The fastest compound gear of a model-car servo turns at up to 1,770 rpm on a fixed, hardened 3 mm pin. This pinion is its small half and drives a steel wheel with 40 teeth of module 0.6, shifted by −0.4, on 15 mm centres, with 26 N at the teeth. Along the pin there are 6.3 mm between the end of a bronze bush and a nylon washer; from the bush, the steel wheel lies at 0.2 to 2.7 mm. An acetal wheel 3 mm thick with a 4.8 mm bore brings in 0.08 N m and shares the axis. Grease is put in once, at assembly. Make 50 a year.

The centres leave 10 teeth for this pinion. A shift of +0.4 cancels the wheel's and nearly removes the undercut.

Its tooth roots are only 4.98 mm across, so there is no room for a separate 5 mm bush. The pinion must be its own bearing. Phosphor bronze runs well on a hardened pin and is strong enough for 26 N, so the reamed 3.03 mm bore runs straight on the pin with 0.03 mm of play.

The 3.1 mm face covers the 2.5 mm wheel with some to spare. Behind it a knurled spigot 3 mm long is pressed into the acetal wheel. It measures 4.86 mm over the crests, just under the roots, so the hob can run out over it. Acetal gives way to the knurl, and the bore needs no relief under the press fit.

Pinion and spigot are 6.1 mm long together and float 0.1 mm at each end.

The model, in CadQuery:

```python
"""Fine pinion. Bronze pinion, which runs straight on the hardened pin, with a knurled spigot for the acetal wheel.

z = 0 is the toothed end, 0.1 mm from the end of the bush; the spigot points to +z.
"""

from math import acos, cos, pi, radians, sin, tan
import cadquery as cq

EDGE_BREAK = 0.3
PRESSURE_ANGLE, SHIFT = 20, 0.4
PINION_BACKLASH = 0.02  # off each tooth; with the play on the pins, 0.7 degrees at the horn
MODULE, TEETH, FACE = 0.6, 10, 3.1
WHEEL_FACE = 3
GEAR_BREAK = 0.2
PIN_RUN_HOLE = 3.03
FINE_SEAT_D = 4.8
KNURL_RISE = 0.06

tip_d = MODULE * (TEETH + 2 + 2 * SHIFT)
root_d = tip_d - 4.5 * MODULE


def tooth_gap():
    """One gap of the involute gear, centred on +X."""
    alpha = radians(PRESSURE_ANGLE)
    base, root, out = MODULE * TEETH / 2 * cos(alpha), root_d / 2, tip_d / 2 + 0.1 * MODULE
    at_base = (pi / 2 - 2 * SHIFT * tan(alpha) + PINION_BACKLASH / MODULE) / TEETH - (tan(alpha) - alpha)

    def flank(r, side):
        roll = acos(min(base / r, 1))
        angle = at_base + tan(roll) - roll
        return r * cos(angle), side * r * sin(angle)

    radii = [base + (out - base) * (k / 5) ** 1.5 for k in range(6)]
    return (
        cq.Workplane("XY")
        .moveTo(*flank(root, -1))
        .lineTo(*flank(base, -1))
        .spline([flank(r, -1) for r in radii[1:]], includeCurrent=True)
        .threePointArc((out, 0), flank(out, 1))
        .spline([flank(r, 1) for r in radii[-2::-1]], includeCurrent=True)
        .lineTo(*flank(root, 1))
        .threePointArc((root, 0), flank(root, -1))
        .close()
        .extrude(FACE)
    )


def pinion_section():
    """The lathe section as (radius, z) corners."""
    r, b, s, t, c, w = tip_d / 2, PIN_RUN_HOLE / 2, (FINE_SEAT_D + KNURL_RISE) / 2, GEAR_BREAK, EDGE_BREAK, FACE
    end = w + WHEEL_FACE
    return [
        (b + c, 0), (r - t, 0), (r, t), (r, w - t), (r - t, w), (s, w),
        (s, end - c), (s - c, end), (b + c, end), (b, end - c), (b, c),
    ]


part = cq.Workplane("XZ").polyline(pinion_section()).close().revolve(360, (0, 0, 0), (0, 1, 0))

# a tooth stands on +X
gap = tooth_gap()
for i in range(TEETH):
    part = part.cut(gap.rotate((0, 0, 0), (0, 0, 1), (i + 0.5) * 360 / TEETH))

result = part
```
